Two of these sit end to end on a servo motor's shaft and carry its magnets, 12,000 pieces a year. Together they fill 48 mm of a ground seat 14.02 mm across. One straight 3 mm key runs under both; its top is 8.2 mm from the axis.

Each core bears eight arc magnets, nearly as long as the core, with an inner radius of 11.6 mm and 37.1 degrees wide, spaced at 45 degrees. They are glued, and need locating sideways while the glue sets. The two rows must end up 7.5 degrees apart, and the fitter must be able to see that they are. Peak torque is 2.86 N m for the pair, speed 5,000 rpm, temperature around 80 C. The core also closes the magnets' flux path.

The 7.5 degrees can come from one part instead of two. I put the keyway 3.75 degrees off the middle of a pole; turn the second core over and its magnets lie 3.75 degrees the other way. A shallow dimple on one face shows which way round a core sits: on a correct pair the dimples face apart.

Pressed and sintered steel carries the flux, and the die forms ribs, keyway and dimple in one stroke. Only the 14 mm bore is sized afterwards. Heated to 250 C it opens by about 0.04 mm, twice the 0.02 mm of interference, so it slides on without scoring the seat.

Each core is 24 mm long and 23.2 mm across. Eight ribs, 1.5 mm wide and 0.5 mm high, stand between the magnets with about 0.05 mm a side. The keyway reaches 8.4 mm, which clears the key and leaves about 3.1 mm of steel under the magnets.

The model, in build123d:

```python
"""Rotor core. The keyway lies half the skew off a pole, and the second core is turned over: the dimples face away from each other."""

from build123d import *

LEAD_IN = 0.3
STACK_L = 48
POLES, SKEW = 8, 7.5
CORE_D = 23.2
CORE_BORE = 14
CORE_L = STACK_L / 2
CORE_RIB_W, CORE_RIB_H = 1.5, 0.5
CORE_KEY_W = 3
CORE_KEYWAY_TO = 8.4
CORE_MARK_R, CORE_MARK_D, CORE_MARK_DEPTH = 9.4, 2, 0.3
KEYWAY_R = 0.16
UNDER = (Align.CENTER, Align.CENTER, Align.MAX)


def outline(corners):
    """A face from corners (x, y) or (x, y, radius)."""
    with BuildSketch() as sketch:
        Polygon(*[c[:2] for c in corners], align=None)
        for x, y, radius in (c for c in corners if len(c) > 2):
            fillet(sketch.vertices().sort_by_distance((x, y, 0))[0], radius)
    face = sketch.face()
    return face if face.normal_at().Z > 0 else -face


def section(corners):
    """Half of a round piece's section, from corners (r, z) or (r, z, radius)."""
    return Plane.XZ * outline(corners)


def keyway_face(width, to, turn=0):
    return outline([(0, -width / 2), (to, -width / 2, KEYWAY_R), (to, width / 2, KEYWAY_R), (0, width / 2)]).rotate(Axis.Z, turn)


def core_face():
    with BuildSketch() as sketch:
        Circle(CORE_D / 2)
        with PolarLocations(CORE_D / 2, POLES, 180 / POLES):
            RectangleRounded(2 * CORE_RIB_H, CORE_RIB_W, 0.2)
    return sketch.face()


def bore_section(d, length):
    r = d / 2
    return section([(0, 0), (r + LEAD_IN, 0), (r, LEAD_IN), (r, length - LEAD_IN), (r + LEAD_IN, length), (0, length)])


def core_keyway():
    return keyway_face(CORE_KEY_W, CORE_KEYWAY_TO, -SKEW / 2)


with BuildPart() as part:
    extrude(core_face(), CORE_L)
    revolve(bore_section(CORE_BORE, CORE_L), Axis.Z, mode=Mode.SUBTRACT)
    extrude(core_keyway(), CORE_L, mode=Mode.SUBTRACT)
    with Locations((-CORE_MARK_R, 0, CORE_L)):
        Cone(CORE_MARK_D / 2 - CORE_MARK_DEPTH, CORE_MARK_D / 2, CORE_MARK_DEPTH, align=UNDER, mode=Mode.SUBTRACT)

result = part.part
```
